In a star-connected servo motor, one end of each of the twelve coils must be joined to the others at the rear of the stator. The wires are 1 mm copper, run parallel to the axis and come through at a radius of 55.9 mm, 10.0° past the middle of each tooth, every 30°. The coils' other ends pass at a radius of 56.5 mm, 6.5° before each tooth's middle, and must not be touched. The joint lies on the floor of a round trough that is free from 43 to 59 mm radius, under further conductors at 3 mm pitch with insulation between, and is potted afterwards. Each coil carries 4.75 A continuously and 14.5 A for seconds. One is used in each motor, 400 a year.

Twelve wires twisted together by hand would be bulky and hard to inspect. A flat copper ring 1.5 mm thick joins them in one plane and takes half of the 3 mm pitch.

The ring runs from 86.5 to 97 mm diameter, well inside the circle of wires, so the tails that belong elsewhere pass it with more than 6 mm to spare. Twelve tabs, 3.6 mm wide, reach out to the coil ends. Each has a 1.15 mm hole that the stripped wire threads through before soldering, so the joint is located without a fixture. The narrow tabs also keep the soldering heat near the joint.

Neighbouring coils belong to different phases and their currents largely cancel, so the 7.9 mm² section carries less than one coil's current, under 2 A/mm² at peak. Laser cutting from sheet suits 400 a year, and tumbling takes off the burr.

The part in build123d (millimetres):

```python
"""Star ring."""

from build123d import *

SLOTS = 12
SLOT_PITCH = 360 // SLOTS
TOOTH_W = 11
TOOTH_ROOT = 57
LINER_T = 0.3
TURN_PITCH = 1.12
LAYERS = (range(0, 12), range(11, 0, -1), range(1, 12), range(10, 0, -1))
BUS_D, BUS_BORE, BUS_T, BUS_TAB, TAIL_HOLE = 97, 86.5, 1.5, 3.6, 1.15
LEAD_LUG_W = 5.5
LEAD_HOLE = 2.8
CUT = Mode.SUBTRACT


def swung(point, angle):
    return tuple(Vector(*point).rotate(Axis.Z, angle))[:2]


WINDING_TO = TOOTH_ROOT - LINER_T


def conductors():
    """Where the wire passes the stack, in the order of winding, for the tooth along +x."""
    return [(WINDING_TO - (place + 0.5) * TURN_PITCH, side * (TOOTH_W / 2 + LINER_T + (layer + 0.5) * TURN_PITCH))
            for layer, places in enumerate(LAYERS) for place in places for side in (-1, 1)]


COIL_STARTS, COIL_ENDS = [[swung(conductors()[tail], i * SLOT_PITCH) for i in range(SLOTS)] for tail in (0, -1)]


def bus_section(tails, lead=None):
    """A ring with a pierced tab for each coil's tail, and one for a phase lead if given; the star ring has none."""
    tabs = [(tail, BUS_TAB, TAIL_HOLE) for tail in tails] + [(lead, LEAD_LUG_W, LEAD_HOLE)] * bool(lead)
    with BuildSketch() as section:
        Circle(BUS_D / 2)
        for (x, y), width, _ in tabs:
            SlotCenterPoint((0.9 * x, 0.9 * y), (x, y), width)
        Circle(BUS_BORE / 2, mode=CUT)
        for at, _, hole in tabs:
            with Locations(at):
                Circle(hole / 2, mode=CUT)
    return section.sketch


with BuildPart() as bus:
    extrude(bus_section(COIL_ENDS), amount=BUS_T)

result = bus.part
```
